The rear bearing of a servo motor, a 6206 with an outer ring 62 mm in diameter and 16 mm wide, must slide along its axis as the shaft warms, pushed by a wave washer that takes up 2.4 mm behind it. It sits in a die-cast aluminium bracket that may run 80 K above room temperature, and this part lines the bracket's 68 mm bore, 18.4 mm deep, so that the seat neither wears nor works loose under 1.4 kN of radial load. The bore is held to ±0.01 mm, and 10,000 liners are needed a year.

Steel expands as the bearing ring does and resists the fretting that a sliding ring causes in aluminium. The sleeve is turned from C45 tube, with a wall of about 3 mm, and is 18.4 mm long: 16 for the bearing and 2.4 for the washer.

Its outside is 68.09 mm, 0.09 mm tight. At 80 K the aluminium grows away by 68 × 9.8 × 10⁻⁶ × 80 = 0.05 mm, so even the loosest pair, 0.07 mm tight, still grips. Pressing in squeezes the bore, so it is finished afterwards, in the bracket, to 62.02 ± 0.01 mm. That leaves the ring free to slide. Chamfers of 0.5 mm at all four edges lead the sleeve into the bracket and the bearing into the sleeve.

The model, in FreeCAD:

```python
"""Bearing sleeve."""

import FreeCAD as App
import Part
from FreeCAD import Vector

LEAD_IN = 0.5
REAR_OD = 62
REAR_W = 16
WAVE_GAP = 2.4
SLEEVE_OD, SLEEVE_PRESS, SLEEVE_PLAY = 68, 0.09, 0.02  # the bore is sized last, after pressing, to G6: the bearing floats in it
SLEEVE_L = REAR_W + WAVE_GAP


def section(*points):
    """A half section to revolve about Z, through (diameter, z) corners."""
    corners = [Vector(d / 2, 0, z) for d, z in points]
    return Part.Face(Part.makePolygon(corners + corners[:1]))


def chamfered_tube(outer, inner, length, edge=LEAD_IN):
    return section((inner + 2 * edge, 0), (outer - 2 * edge, 0), (outer, edge), (outer, length - edge), (outer - 2 * edge, length),
                   (inner + 2 * edge, length), (inner, length - edge), (inner, edge))


sleeve = chamfered_tube(SLEEVE_OD + SLEEVE_PRESS, REAR_OD + SLEEVE_PLAY, SLEEVE_L).revolve(Vector(0, 0, 0), Vector(0, 0, 1), 360)

result = sleeve
Part.show(result)
```
